Between a motor housing and the foot of its cable elbow, water must be kept from the lead chamber. Origin: middle of the foot, x to the motor's rear.

- Foot: 50 square, on a flat housing face
- Metal pads fill the foot's four corners, wherever both |x| and |y| exceed 16.5; they hold the faces 0.8 mm apart
- M4 screws pass through the pads at (±20, ±20) into blind threads
- Chamber opening, upper half (the lower mirrors it): (17.7, 11.2), (11.2, 17.7), (−11.2, 17.7), (−16.2, 12.7), (−21, 12.7); corners rounded 2.5
- Dust and water jets (IP65), warm housing
- 2,000 a year

With the faces held 0.8 mm apart, a 1 mm nitrile sheet is squeezed by a fifth. That seals without relying on screw torque.

The corner pads turn the outline into a cross: 50 mm from end to end, with its corners cut out at 16.2 mm. That keeps the rubber 0.3 mm off the pads, so none is trapped where metal must meet metal. The screws stand outside the seal in blind threads, so the gasket needs no screw holes.

The window follows the chamber opening exactly. The narrowest rubber lies between the opening's bevels and the cut-out corners, about 2.7 mm; toward the front it is 4 mm wide.

A steel-rule die cuts outline and window in one stroke, and suits a flat part in these numbers.

The model, in build123d:

```python
"""Foot gasket."""

from build123d import *

GASKET_T = 1
GASKET_PLAY = 0.3
FOOT = 50
FOOT_STOP = 16.5  # from here outward a pad under each screw stands on the housing
ELBOW_W = 42
ELBOW_FLAT = 25
ELBOW_WALL = 3.3
ROOM_FRONT = 21
NECK_ROOT_W = 32


def outline(points, plane=Plane.XY):
    """A closed outline; a point's third number is the radius of that corner."""
    if sum(a[0] * b[1] - a[1] * b[0] for a, b in zip(points, [*points[1:], points[0]])) < 0:
        points = points[::-1]
    with BuildSketch(plane) as sketch:
        Polygon(*[p[:2] for p in points], align=None)
        for radius in sorted({p[2] for p in points if len(p) > 2}):
            spots = [Vector(*p[:2]) for p in points if p[2:] == (radius,)]
            fillet([v for v in sketch.vertices() if any((Vector(v) - s).length < 1e-6 for s in spots)], radius)
    return sketch.sketch


def mirrored(places):
    return [(x, -y) for x, y in places]


def fourfold(eighth):
    """A square section from the points of one half face, which end on the diagonal."""
    quarter = eighth + [(p[1], p[0], *p[2:]) for p in eighth[-2::-1]]
    points = []
    for _ in range(4):
        points += quarter
        quarter = [(p[1], -p[0], *p[2:]) for p in quarter]
    return points


ROOM_HALF, ROOM_FLAT, ROOM_NECK = ELBOW_W / 2 - ELBOW_WALL, ELBOW_FLAT / 2 - 0.4 * ELBOW_WALL, NECK_ROOT_W / 2 - ELBOW_WALL
ROOM_SIDE = [(ROOM_HALF, ROOM_FLAT), (ROOM_FLAT, ROOM_HALF), (-ROOM_FLAT, ROOM_HALF), (ROOM_NECK - ROOM_HALF - ROOM_FLAT, ROOM_NECK), (-ROOM_FRONT, ROOM_NECK)]
ROOM_PLAN = [(*p, 2.5) for p in ROOM_SIDE + mirrored(ROOM_SIDE[::-1])]
FOOT_GASKET = fourfold([(FOOT_STOP - GASKET_PLAY, FOOT / 2, 1), (FOOT_STOP - GASKET_PLAY, FOOT_STOP - GASKET_PLAY, 0.5)])

with BuildPart() as gasket:
    extrude(outline(FOOT_GASKET), GASKET_T)
    extrude(outline(ROOM_PLAN), GASKET_T, mode=Mode.SUBTRACT)

result = gasket.part
```
